A spraying drone stands on two level skid tubes, 38 mm outside, and each open end needs a foot that closes it, grips the ground and softens the touchdown. It must touch before the next widest thing on the tube, a 48 mm collar that begins 208 mm from the end. Standing with a full tank puts about 117 N on each foot, and a hard landing on one side 469 N. The foot has to stay on in mud, fertiliser and daily hosing, yet come off by hand when worn. Production needs 4,000 a year.

The foot should be soft, closed and held by its own grip, so it is one moulding in EPDM, which stands weather and fertiliser.

The bore is 36.9 mm, 3 % under the tube, and 67 mm deep. It is stretched on and needs no clamp or adhesive. A 5 mm end wall closes the tube.

Outside it is 54 mm across, so it touches ground 3 mm before the 48 mm collar. At 49 mm it would touch first on a floor, but not soften a landing: it would have only 0.5 mm to give before the hard collar lands, and over that even 469 N takes up just 0.23 J, what a quarter of the full craft, 12 kg, brings at 0.2 m/s. Over 3 mm the same force takes up at most 1.4 J, which that quarter brings at 0.48 m/s. The flutes leave 5.2 mm between skin and tube, so there is room for all 3 mm. A stone more than 3 mm high can still reach the collar.

Solid rubber 8.5 mm thick would be a hard cushion. Ten flutes, 8.4 mm wide, are therefore sunk into the bore out to a radius of 24.2 mm, which leaves a skin of 2.6 to 2.8 mm that can give. They run in from the open end, so the core draws out straight, and stop 14 mm short of the tube's end, where a full ring of rubber grips.

The part in build123d (millimetres):

```python
"""Skid cap."""

from build123d import *

SKID_D = 38
SKID_CAP, CAP_FLUTES = (54, 72, 5), (10, 8.4, 24.2, 14)  # across, long, end wall; flutes inside give a softer landing: how many, wide, out to a radius, short of the end


def section(points, axis="Z"):
    """The half section of a round piece, as (diameter, place along the axis); a third number rounds that corner."""
    plane = {"Z": Plane.XZ, "X": Plane.YX, "Y": Plane.XY}[axis]
    with BuildSketch(plane) as sketch:
        Polygon(*[(d / 2, along) for d, along, *radius in points], align=None)
        for d, along, radius in (point for point in points if len(point) > 2):
            fillet(sketch.vertices().sort_by_distance((d / 2, along, 0))[0], radius)
    return sketch.sketch


def end_cap(d, length, end, bore):
    """Pushed over a tube whose end lies at z = 0."""
    grip = round(0.97 * bore, 1)
    with BuildPart() as cap:
        revolve(section([(0, end), (d, end), (d, end - length), (grip, end - length), (grip, 0), (0, 0)]), Axis.Z)
        fillet(cap.edges().group_by(Axis.Z)[-1], end * 0.6)
        chamfer(cap.edges().group_by(Axis.Z)[0], end / 5)
    return cap.part


(_, length, end), (count, wide, outer, short) = SKID_CAP, CAP_FLUTES
with BuildPart() as cap:
    add(end_cap(*SKID_CAP, SKID_D))
    with BuildSketch(Plane.XY.offset(end - length)):
        with PolarLocations(outer, count):
            RectangleRounded(wide, wide, 1, align=(Align.MAX, Align.CENTER))
    extrude(amount=length - end - short, mode=Mode.SUBTRACT)

result = cap.part
```
